Front of the camera head on a robot's mast. The head is a plastic box, open at the front, that tilts on a small servo, so grams count.

Requirements, from the centre of the box's front, x along it and y up:
- The box is 160 wide and 78 high outside; the face ends flush with it.
- Bosses for 2.2 mm tapping screws stand at (±74, ±33) and (0, 33).
- A camera barrel of 42 diameter, fixed to the box, stands through the face at (46, 6) and mustn't touch it.
- The box is slit from below between x = −23.5 and 5, up to y = 22, to clear its support. The face must tie the two halves together in front.
- It comes off for access to the camera.
- Outdoors, 20 a year.

The slit takes 61 of the box's 78 mm of height, so its two halves would flex against each other. A plain metal sheet across the front, screwed to both, ties them. That is why I choose 5052-H32 over more plastic, and leave the sheet whole in front of the slit.

It is cut by laser, 160 × 78 × 2, with 2 mm corners. With the camera hole out it weighs about 59 g, which the tilt servo can carry.

The camera hole is 42.6, so the barrel has 0.3 mm all round and the face comes off without disturbing the aim. Five holes of 2.4 match the bosses. There are no bends, threads or countersinks, so nothing follows the laser but deburring and paint.

The model, in FreeCAD:

```python
"""Head face."""

import FreeCAD as App
import Part
from FreeCAD import Vector

HEAD = (160, 54, 78)
HEAD_SCREWS = [(x, z) for x in (-74, 0, 74) for z in (-33, 33) if x or z > 0]
HEAD_CAMERA_X = 46
UP = Vector(0, 0, 1)


def level(points, z):
    return [Vector(x, y, z) for x, y in points]


def holes(shape, points, out, d, depth):
    """Holes into the face that looks toward out."""
    return shape.cut([Part.makeCylinder(d / 2, depth, point, -out) for point in points])


def make_head_face():
    """Drawn lying on its back."""
    part = Part.makeBox(HEAD[0], HEAD[2], 2, Vector(-HEAD[0] / 2, -HEAD[2] / 2, 0))
    part = part.makeFillet(2, [e for e in part.Edges if e.BoundBox.ZLength > 1])
    part = holes(part, level(HEAD_SCREWS, 2), UP, 2.4, 2)
    part = holes(part, [Vector(HEAD_CAMERA_X, 6, 2)], UP, 42.6, 2)
    return part.removeSplitter()


result = make_head_face()
Part.show(result)
```
